This base carries an optical encoder on the back of a motor. z = 0 is the face on the motor; z points away from it.

- Motor: 38 mm bore for a pilot at most 3.8 mm long; at its mouth a recess 42 mm across and 1.15 mm deep with a 1.5 mm O-ring, which seals against the face at z = 0; four M4 screws at (-27.5, 34.5) and quarter turns, heads bearing at z = 12.
- Spindle: two 8 x 16 x 5 mm bearings, from z = 11 to 25; a wave washer between them spreads their outer rings, which are bonded into the base. A 16 mm coupling turns below z = 8.
- Code disc: 48 mm across, underside at 27.3.
- Board: 68 mm across, underside at 29.5; three M3 screws at radius 30 (30, 150, 270 degrees), two 2.5 mm dowels at radius 31 (205, 355 degrees).
- Lamp: 5.4 mm, seated at 14.5, and a 6 mm lens at 24, both at (-21, 0), with leads out to the rim side.
- Cover: from z = 12, bore 73 mm with a 2 mm O-ring; four M3 screws from below at (-38, 17.5) and quarter turns.

The detector reads 0.3 mm over the disc. IP65. 5,000 a year.

The 0.3 mm reading gap hangs on two heights, the bearing shoulder at 11 and the board's posts at 29.5. Both belong to one piece, an A380 die casting, and are machined after casting.

The plate is an octagon, 86 mm across flats and 12 mm thick, cored from below. A 37.96 mm pilot centres it on the motor. In the middle stands the bearing hub, with one straight 16.03 mm bore for both bearings, so they line up. Its lower end widens for the coupling.

Five posts carry the board at its screws and dowels. They taper upward and clear the code disc by nearly 3 mm. One further post holds lamp and lens in bores on a common axis; a slot in its side lets the leads out.

A round wall keeps dust off the disc. At its foot, a spigot takes the cover's O-ring in a groove whose floor lies 1.6 mm inside the cover's bore, which squeezes the 2 mm cord by 20%. Cover screws are countersunk from below, so the motor face stays flat. The casting is left bare.

The model, in CadQuery:

```python
"""Encoder base."""

import math
import cadquery as cq

BASE_AT = 160
COVER_AT = 172
BASE_T = COVER_AT - BASE_AT
STOCK, DRAFT, CORE_DRAFT, LEAD_IN = 0.5, 1.5, 2, 0.5  # machining stock and draft of the die castings, chamfers
COVER_GLAND_DEEP = 1.6
COVER_GLAND_W = 2.65
COVER_GLAND_FROM = 1.3
GLUE_LINE = 0.05
DOWEL_FIT = 0.02
SMALL_BEARING = (8, 16, 5)
OCTAGON, OCTAGON_FLAT = 43, 27  # half sizes of the bright plate and of the cover's flange
BASE_SCREW, COVER_SCREW, COVER_SCREW_SUNK = (-27.5, 34.5), (-38, 17.5), 0.5
COVER_BORE = 73
BASE_PILOT_D, BASE_PILOT_L, BASE_SPIGOT_L = 38, 3.5, 5
SMALL_BEARING_Z, SMALL_SPACE, BOARD_Z = 11, 4, 29.5  # over the underside of the plate; the room between the two bearings
BASE_HUB_Z = SMALL_BEARING_Z + 2 * SMALL_BEARING[2] + SMALL_SPACE
TRACK_R = 21
LENS, LENS_Z = (6, 1.5, 2.46, 8.4), 24  # collimator: diameter, rim, middle, focus behind its flat side
LAMP_CHIP = 1.1
LAMP_Z = LENS_Z - LENS[3] - LAMP_CHIP
LAMP_D, LAMP_SLOT_W, LAMP_SLOT_L, LAMP_SLOT_Z, LAMP_POST_Z = 5.5, 2.5, 6, 10.5, 25
BOARD_SCREW_R = 30
BOARD_ANGLES = (30, 150, 270)
BOARD_DOWEL = (2.5, 6)
BOARD_DOWEL_IN = 4
BOARD_DOWEL_R = 31
BOARD_DOWEL_ANGLES = (205, 355)


def polar(radius, angle):
    return radius * math.cos(math.radians(angle)), radius * math.sin(math.radians(angle))


def turn_point(point, angle):
    c, s = polar(1, angle)
    return point[0] * c - point[1] * s, point[0] * s + point[1] * c


def four(point):
    return [turn_point(point, 90 * k) for k in range(4)]


def slope(angle):
    return math.tan(math.radians(angle))


BASE_SCREWS = four(BASE_SCREW)
COVER_SCREWS = four(COVER_SCREW)
BOARD_SCREWS, BOARD_DOWELS = [polar(BOARD_SCREW_R, a) for a in BOARD_ANGLES], [polar(BOARD_DOWEL_R, a) for a in BOARD_DOWEL_ANGLES]


def turned(*points):
    """A half section of (radius, z) points, revolved about Z."""
    return cq.Workplane("XZ").polyline(points).close().revolve(360, (0, 0, 0), (0, 1, 0))


def inside(profile):
    """The room between a turned profile and the axis."""
    return turned((0, profile[0][1]), *profile, (0, profile[-1][1]))


def beyond(profile, z):
    """The room between a faced profile and the plane z."""
    return turned((profile[0][0], z), *profile, (profile[-1][0], z))


def band(r0, r1, z0, z1):
    return turned((r0, z0), (r1, z0), (r1, z1), (r0, z1))


def cone(r0, r1, height):
    """A cone up from z = 0."""
    return turned((0, 0), (r0, 0), (r1, height), (0, height))


def placed(tool, points, z=0):
    """Copies of a tool at points in the plane z."""
    shape = tool.val()
    return cq.Workplane("XY", origin=(0, 0, z)).pushPoints(points).eachpoint(lambda loc: shape.moved(loc), True)


def tapped(size, core, thread, depth):
    """A blind tapped hole down from z = 0, with the drill's point."""
    return turned((0, 0), (size / 2, 0), (size / 2, -thread), (core / 2, -thread), (core / 2, -depth), (0, -depth - core / 2 / slope(70)))


def dowel_hole(d, held):
    """A blind hole down from z = 0, reamed for a dowel that is pressed in by so much."""
    return tapped(d - DOWEL_FIT, d - 0.2, held + 0.5, held + 1.5)


def octagon(less=0):
    half, flat = OCTAGON - less, OCTAGON_FLAT - less * slope(22.5)
    corners = [turn_point((half, y), 90 * k) for k in range(4) for y in (-flat, flat)]
    return cq.Sketch().polygon(corners + corners[:1]).vertices().fillet(2).reset()


def octagon_pocket(wall, ring, screws, boss, depth, draft):
    # the room between the octagon's wall, a ring about the axis and the bosses of screws
    lean = depth * slope(draft)
    return (
        cq.Workplane("XY")
        .placeSketch(octagon(wall))
        .extrude(depth, taper=draft)
        .cut(cone(ring, ring + lean, depth))
        .cut(placed(cone(boss, boss + lean, depth), screws))
    )


BASE_PILOT_R, BASE_SPIGOT_R, BASE_SPIGOT_Z = BASE_PILOT_D / 2 - 0.02, COVER_BORE / 2 - 0.32, BASE_T + BASE_SPIGOT_L
BASE_FRONT = [(9, -BASE_PILOT_L), (BASE_PILOT_R - LEAD_IN, -BASE_PILOT_L), (BASE_PILOT_R, LEAD_IN - BASE_PILOT_L), (BASE_PILOT_R, 0), (OCTAGON + 9, 0)]
BASE_BACK = [(BASE_SPIGOT_R - 1.5, BASE_SPIGOT_Z + 1.5), (BASE_SPIGOT_R, BASE_SPIGOT_Z), (BASE_SPIGOT_R, BASE_T), (OCTAGON + 9, BASE_T)]
BASE_SEAT_R = SMALL_BEARING[1] / 2 + 0.015  # the outer rings settle under the wave washer, and are bonded so
BASE_BEARING_SEAT = [(BASE_SEAT_R + 0.3, BASE_HUB_Z + STOCK), (BASE_SEAT_R, BASE_HUB_Z), (BASE_SEAT_R, SMALL_BEARING_Z), (6.75, SMALL_BEARING_Z), (6.75, SMALL_BEARING_Z - 3)]
BASE_GLAND = (COVER_BORE / 2 - COVER_GLAND_DEEP, BASE_T + COVER_GLAND_FROM, BASE_T + COVER_GLAND_FROM + COVER_GLAND_W)  # radius, from, to
COVER_SINK_D = 6.8 + 2 * COVER_SCREW_SUNK
BASE_FLOOR, BOARD_TAP, LENS_SEAT_D = 3.5, (3, 2.5, 7.5, 9.5), LENS[0] + GLUE_LINE
machined = True

base = cq.Workplane("XY", origin=(0, 0, -STOCK)).placeSketch(octagon()).extrude(BASE_T + 2 * STOCK, taper=DRAFT)
# pilot, dust wall, bearing hub, lamp post and board posts
base = base.union(inside([(BASE_PILOT_R + 0.4, -BASE_PILOT_L - STOCK), (BASE_PILOT_R + 0.6, 0), (BASE_SPIGOT_R + 0.6, BASE_T), (BASE_SPIGOT_R + 0.4, BASE_SPIGOT_Z),
                          (34.6, BASE_SPIGOT_Z + 2), (34.2, BOARD_Z - 1)]))
base = base.cut(inside([(30.2, BASE_FLOOR), (31.2, BASE_FLOOR + 1), (32, BOARD_Z - 1)]))
base = base.cut(octagon_pocket(3, 34.4, BASE_SCREWS + COVER_SCREWS, 4.4, BASE_T - 3.2, CORE_DRAFT).translate((0, 0, -STOCK)))
for screws, d in ((BASE_SCREWS, 4.5), (COVER_SCREWS, 3.4)):
    base = base.cut(placed(cone(d / 2 - 0.1, d / 2 - 0.45, BASE_T + 2 * STOCK), screws, -STOCK))
base = base.union(inside([(15.5, BASE_FLOOR), (14.5, BASE_FLOOR + 1), (14, SMALL_BEARING_Z), (11.9, SMALL_BEARING_Z + 2), (11.5, BASE_HUB_Z + STOCK)]))
floor = cq.Workplane("XY", origin=(0, 0, BASE_FLOOR))
base = base.union(
    cq.Workplane(floor.plane).pushPoints(BOARD_SCREWS + BOARD_DOWELS).circle(3.9).extrude(BOARD_Z + STOCK - BASE_FLOOR, taper=CORE_DRAFT)
)
base = base.union(cq.Workplane(floor.plane).pushPoints([(-TRACK_R, 0)]).circle(5).extrude(LAMP_POST_Z - BASE_FLOOR, taper=CORE_DRAFT))
base = base.union(cq.Workplane(floor.plane).pushPoints([(6 - TRACK_R, 0)]).rect(6, 5).extrude(SMALL_BEARING_Z - 1 - BASE_FLOOR, taper=CORE_DRAFT))
base = base.cut(cone(1.9, 2.5, LAMP_POST_Z - LAMP_SLOT_Z + 2).translate((-TRACK_R, 0, LAMP_SLOT_Z - 2)))
base = base.cut(inside([(11.5, -BASE_PILOT_L - STOCK), (10.7, SMALL_BEARING_Z - 2), (6.4, SMALL_BEARING_Z - 2), (6.2, SMALL_BEARING_Z + STOCK), (7.2, SMALL_BEARING_Z + STOCK),
                        (7.7, BASE_HUB_Z + STOCK)]))
if machined:
    base = base.cut(beyond(BASE_FRONT, -BASE_PILOT_L - 1))
    base = base.cut(beyond(BASE_BACK, BOARD_Z + 1))
    base = base.cut(inside(BASE_BEARING_SEAT))
    base = base.cut(band(BASE_GLAND[0], COVER_BORE / 2, *BASE_GLAND[1:]))
    base = base.cut(band(0, OCTAGON, BOARD_Z, BOARD_Z + 1))
    base = base.cut(placed(tapped(*BOARD_TAP), BOARD_SCREWS, BOARD_Z))
    base = base.cut(cq.Workplane("XY", origin=(-TRACK_R, 0, LAMP_Z)).circle(LAMP_D / 2).extrude(BOARD_Z))
    base = base.cut(cq.Workplane("XY", origin=(-TRACK_R, 0, LENS_Z)).circle(LENS_SEAT_D / 2).extrude(BOARD_Z))
    base = base.cut(
        cq.Workplane("XY", origin=(-TRACK_R - LAMP_SLOT_L, 0, LAMP_SLOT_Z)).box(LAMP_SLOT_L, LAMP_SLOT_W, BOARD_Z, centered=(False, True, False))
    )
    base = base.cut(placed(dowel_hole(BOARD_DOWEL[0], BOARD_DOWEL_IN), BOARD_DOWELS, BOARD_Z))
    underside = cq.Workplane(cq.Plane((0, 0, 0), (1, 0, 0), (0, 0, -1)))
    base = (
        base.copyWorkplane(underside)
        .pushPoints([(x, -y) for x, y in BASE_SCREWS])
        .hole(4.5)
        .pushPoints([(x, -y) for x, y in COVER_SCREWS])
        .cskHole(3.4, COVER_SINK_D, 90)
    )

result = base
```
